A tension spring throws our load-break switch open. One end hooks onto the switch's crank; this part is the fixed post for the other end. There are two switches in a substation, so 80 a year.

The post stands on the switch frame's side cheek, which is 5 mm steel with a 12 mm hole for it. Measured from the cheek's outer face:

- The spring's centre line is 59.5 mm out. It cannot come closer, because the spring, 24 mm across, has to pass the end of the switch shaft at 44 mm.
- The cubicle's wall is at 92 mm. The hook is slipped on from that side and needs room to do so.

The hook is of 4 mm wire. It pulls square to the post with 540 N while the switch is closed, less when it is open, and must not wander along the post when the spring snaps. The air is dry but unheated.

A post held at one end, with its load 59.5 mm out, is sized by bending at the cheek: 540 x 59.5 = 32 N m. In 12 mm round bar that is 32,100 / 170 = 189 MPa. S235 would leave a margin of only a quarter under a load that comes with a snap, so the bar is S355.

The pin is turned from 12 mm bar and is 72 mm long. Its foot fills the 5 mm cheek and is welded there, so it needs no thread or shoulder.

The hook lies in a groove 5 mm wide and 9 mm in diameter, centred on the spring's line. The 4 mm wire fits with 1 mm to spare, and the shoulders keep it from creeping out or in. The groove weakens the pin where the bending has almost vanished, so it costs nothing.

Beyond the groove there are 5 mm of pin with a 1 mm bevel to lead the hook on. The tip ends 67 mm from the cheek, which leaves 25 mm to the wall for slipping the spring over it.

CAD program (OpenSCAD, mm):

```openscad
// Anchor pin. It lies along x, which is measured from the middle of the switch:
// the cheek's outer face is at x = 305, and the wall is on the +x side.

$fn = 96;

SWITCH_W = 610;
SWITCH_T = 5;
SPRING_X = 364.5;
SPRING_PIN_D = 12;
SPRING_GROOVE_D = 9;

// Revolves a profile of (radius, place along the axis).
module lathe(profile) {
    rotate([0, 90, 0])
        rotate_extrude()
            polygon(profile);
}

foot = SWITCH_W / 2 - SWITCH_T;

r = SPRING_PIN_D / 2;
groove = SPRING_GROOVE_D / 2;
groove_w = 5;
near = SPRING_X - groove_w / 2;
far = SPRING_X + groove_w / 2;

lathe([
    [0, foot],
    [r, foot],
    [r, near],
    [groove, near],
    [groove, far],
    [r, far],
    [r, far + 4],
    [r - 1, far + 5],
    [0, far + 5]
]);
```
